When a generator's tank is filled from a can, at up to 10 litres a minute, this part must hold back dirt larger than 0.25 mm and lift out by hand for cleaning. It sits in a filler neck of 52.5 mm bore, on the tank roof around a 46 mm hole, with about 125 mm of depth below the roof. It carries a nylon mesh sock, 0.3 mm thick with 0.25 mm openings, against fuel pouring from the inside outwards; it stays in gasoline for years, and 20,000 are needed a year.

The mesh is limp, so it needs a cage, and the cage must be on its outside, where the flow pushes it. I mould the cage in acetal, which withstands gasoline, directly onto the sock. That leaves no joint for dirt to pass.

A 51.5 mm rim, 1.5 mm thick, rests on the roof around the hole. The body below is 45 mm across, so it drops through the 46 mm hole freely. It is 60 mm long and tapers by 4 degrees a side, which frees it from the mould.

Six windows run from near the rim down the sides and into the end, with ribs 4 to 5 mm wide between them. The windows open more than 5,000 mm². At 10 litres a minute the fuel crosses them at about 33 mm/s, so the neck should not back up.

CAD program (CadQuery, mm):

```python
"""Strainer. A cage of six ribs, moulded onto its mesh.

Drawn upside down: z = 0 is the rim's upper face, 1.5 mm above the tank roof, and +z points down into the tank.
"""

import math

import cadquery as cq

NECK_BORE = 52.5
FILLER_HOLE = 46
VENT_WALL = 1.5


def dome(radius, height, draft, r, inset=0):
    """A drafted body on z = 0 with a rounded crown; with inset, the room inside such a wall."""
    return (
        cq.Workplane("XY")
        .circle(radius - inset)
        .extrude(height - inset, taper=draft)
        .faces(">Z")
        .edges()
        .fillet(r - inset)
    )


STRAINER = (FILLER_HOLE / 2 - 0.5, 60, 4, 3)
WINDOW_Z = 6
WINDOW_DRAFT = 0.6

# The windows widen towards the crown, so they are drawn there and narrow towards the rim
window_height = STRAINER[1] - WINDOW_Z
window = (
    cq.Workplane("XY", origin=(0, 0, STRAINER[1]))
    .polyline([(12, -4), (26, -12), (26, 12), (12, 4)])
    .close()
    .offset2D(window_height * math.tan(math.radians(WINDOW_DRAFT)), "intersection")
    .extrude(-window_height, taper=WINDOW_DRAFT)
)

result = (
    cq.Workplane("XY")
    .circle((NECK_BORE - 1) / 2)
    .extrude(VENT_WALL)
    .union(dome(*STRAINER))
    .cut(dome(*STRAINER, VENT_WALL))
)
for a in range(0, 360, 60):
    result = result.cut(window.rotate((0, 0, 0), (0, 0, 1), a))
```
